Each single-use culture vessel needs a stirrer that stays inside it and is driven from above. Heights are from the vessel's underside.

- Floor: a blind socket, 2.0 to 2.1 mm across, from 1.6 to 4.5 mm high.
- Top: a bore on the same axis, 5.3 mm wide at height 56.8 and 5.4 mm at 62.2. The gap round the stirrer is also the vent. The top is welded on after the stirrer is in.
- At height 13 the walls are 13.6 mm apart.
- Drive: a round socket of 5.4 mm comes down over the stirrer, with its roof at 65.0. Two ridged dogs in it, 2.4 mm apart, reach down to 62.3 and have full width from 63.0 up. It must engage at any angle the stirrer happens to stand.
- Up to 2,000 rpm, and 10 N mm at starting.
- Must not lift out or harm cells.
- 2,400 a year with new machines, plus reorders for every run.

A throwaway part in these numbers should be one moulding, so shaft, blades, bearings and coupling are all HDPE, which also runs well in the plastic vessel.

A 1.8 mm pivot turns in the floor socket. The 5 mm head runs in the top bore with 0.15 to 0.2 mm all round, which leaves the vent open. A 6.2 mm collar under the top stops the stirrer from lifting out.

Two half-disc blades at 45° sweep 11.4 mm and clear the walls by 1.1. The 3 mm shaft sees 16 x 10 / (π x 27) = 1.9 MPa at starting.

On top stands a tongue, 1.6 x 4 mm, that ends in a ridge. Where ridge meets ridge, the slopes turn the stirrer aside until the tongue drops between the dogs, and 0.7 mm of straight flank then drives.

The mould splits along the shaft, so both blades release. The gate sits on a small flat amid the ridge, clear of the dogs.

The part in CadQuery (millimetres):

```python
"""Stirrer."""

import math
import cadquery as cq

VESSEL_DEPTH = 59.7
VESSEL_WALL = 1.1
RIM = VESSEL_DEPTH + VESSEL_WALL
LID = RIM + 1.4
IMPELLER, IMPELLER_Z, BLADE, BLADE_PITCH = 11.4, 13, 1, 45
STIRRER, STIRRER_HEAD, PIVOT, TONGUE, TONGUE_ROOF = 3, 5, 1.8, 1.6, (1.5, 2.4)  # the roof's eaves and ridge, over the vessel's top
GATE_LAND = (0.5, 1.4)  # a flat for the gate in the middle of the ridge, clear of the rotor's dogs: half its thickness, and its width


def gable(width, foot, eaves, ridge):
    """The section of a tongue or dog that ends in a ridge: where two meet, they turn each other aside."""
    return [(-width / 2, foot), (width / 2, foot), (width / 2, eaves), (0, ridge), (-width / 2, eaves)]


r, head, neck = STIRRER / 2, STIRRER_HEAD / 2, RIM - 4.7
shaft = (
    cq.Workplane("XZ")
    .polyline([(0, 1.7), (PIVOT / 2 - 0.3, 1.7), (PIVOT / 2, 2.1), (PIVOT / 2, 4.7), (r, 5.4), (r, neck - 3), (head + 0.6, neck - 0.6), (head + 0.6, neck),
               (head, neck), (head, LID - 0.2), (0, LID - 0.2)])
    .close()
    .revolve(360, (0, 0), (0, 1))
)
tongue = (
    cq.Workplane("XZ")
    .polyline(gable(TONGUE, LID - 0.2, *(LID + z for z in TONGUE_ROOF)))
    .close()
    .extrude(2, both=True)
)
land = (
    cq.Workplane("XY", origin=(0, 0, LID + TONGUE_ROOF[0]))
    .rect(2 * GATE_LAND[0], GATE_LAND[1])
    .extrude(TONGUE_ROOF[1] - TONGUE_ROOF[0])
)

# two pitched blades, each half a disc
pitch = math.radians(BLADE_PITCH)
blade = (
    cq.Workplane(cq.Plane(origin=(0, 0, IMPELLER_Z), xDir=(0, -math.cos(pitch), math.sin(pitch)), normal=(-1, 0, 0)))
    .polyline([(0, -0.65 * BLADE), (IMPELLER / 2, -0.4 * BLADE), (IMPELLER / 2, 0.4 * BLADE), (0, 0.65 * BLADE)])
    .close()
    .revolve(180, (0, 0), (0, 1))
)

result = (
    shaft
    .union(tongue)
    .union(land)
    .union(blade)
    .union(blade.rotate((0, 0, 0), (0, 0, 1), 180))
)
```
